The dust room of a robot vacuum has a lift-off lid, and this seal must keep dust in at a suction of 1 kPa and hold the lid by friction when the bin is carried. With the bin's rim as zero height, the opening is 179.6 by 76.2 mm with 1 mm radii at its front corners, square rear corners where a cemented-in bulkhead closes it, and a 0.6 mm lead-in chamfer; the lid's rim-shaped plug, 176.7 by 73.3 mm, reaches 3.7 mm down inside it, and a shoulder on the lid 1.4 mm below the rim spans all but 0.25 mm of the gap between them. The owner lifts the lid by hand at every emptying, so the seal must slide in and out without rolling off, and 100,000 are needed a year.

The lid moves along the wall it seals against, so the seal works sideways in the 1.45 mm gap between plug and wall. It has to be soft enough not to drag or roll. Open-cell polyurethane foam presses with about 4 kPa when squeezed by a quarter.

The frame is 2.03 mm wide, so the gap squeezes it by a little over a quarter. Over a perimeter of 512 mm and a height of 2 mm that gives about 4 N of total side force, enough to hold a light lid and easy to overcome by hand.

The foam is 2 mm thick and sticks by its upper face to the lid's shoulder, which pushes it down on closing. It lies from 1.4 to 3.4 mm below the rim. The whole of it is past the chamfer when the lid is home, and the plug still backs its lower edge.

One die-cut frame has no joints at the corners where dust could leak. Its two rear outer corners are square like the opening's, and overlap them by 0.78 mm. With the 1.55 mm outer radius of the front corners they would overlap by only 0.14 mm, and a frame whose outer edge is cut 0.2 mm small all round would lose touch there. The bin's lead-in chamfer is rounded at the rear and reaches only 0.19 mm past each corner, so the foam's tips would catch on the rim. The bin's designer is asked to make it square there as well, and then it reaches 0.85 mm.

The model, in CadQuery, is of the seal alone and doesn't include the bin or its chamfer.

```python
"""Lid seal. Its underside is at z = 0, which lies 3.4 mm below the bin's rim when the lid is home."""

import cadquery as cq

WALL = 2.0
BIN_HALF = 91.8
BIN_FRONT = 3.2
FILTER_T = 11
FILTER_Y = -62
FILTER_GASKET_T = 3
BULKHEAD_Y = FILTER_Y - FILTER_T - FILTER_GASKET_T * 2 / 3  # front face of the bulkhead, the opening's rear wall; the filter's own gasket is squeezed by a third

SEAL_W = 2
SEAL_H = 2
SEAL_SQUEEZE = 0.55


def lid_opening(inset, rounded="|Z"):
    half = BIN_HALF - WALL - inset
    rear, front = BULKHEAD_Y + inset, BIN_FRONT - WALL - inset
    return (
        cq.Workplane("XY")
        .center(0, (rear + front) / 2)
        .rect(2 * half, front - rear)
        .extrude(SEAL_H)
        .edges(rounded)
        .fillet(max(1 - inset, 0.5))
    )


outer = lid_opening(-SEAL_SQUEEZE, "|Z and >Y")  # the rear outer corners stay square, like the opening's
inner = lid_opening(SEAL_W - SEAL_SQUEEZE + 0.03)

result = outer.cut(inner)
```
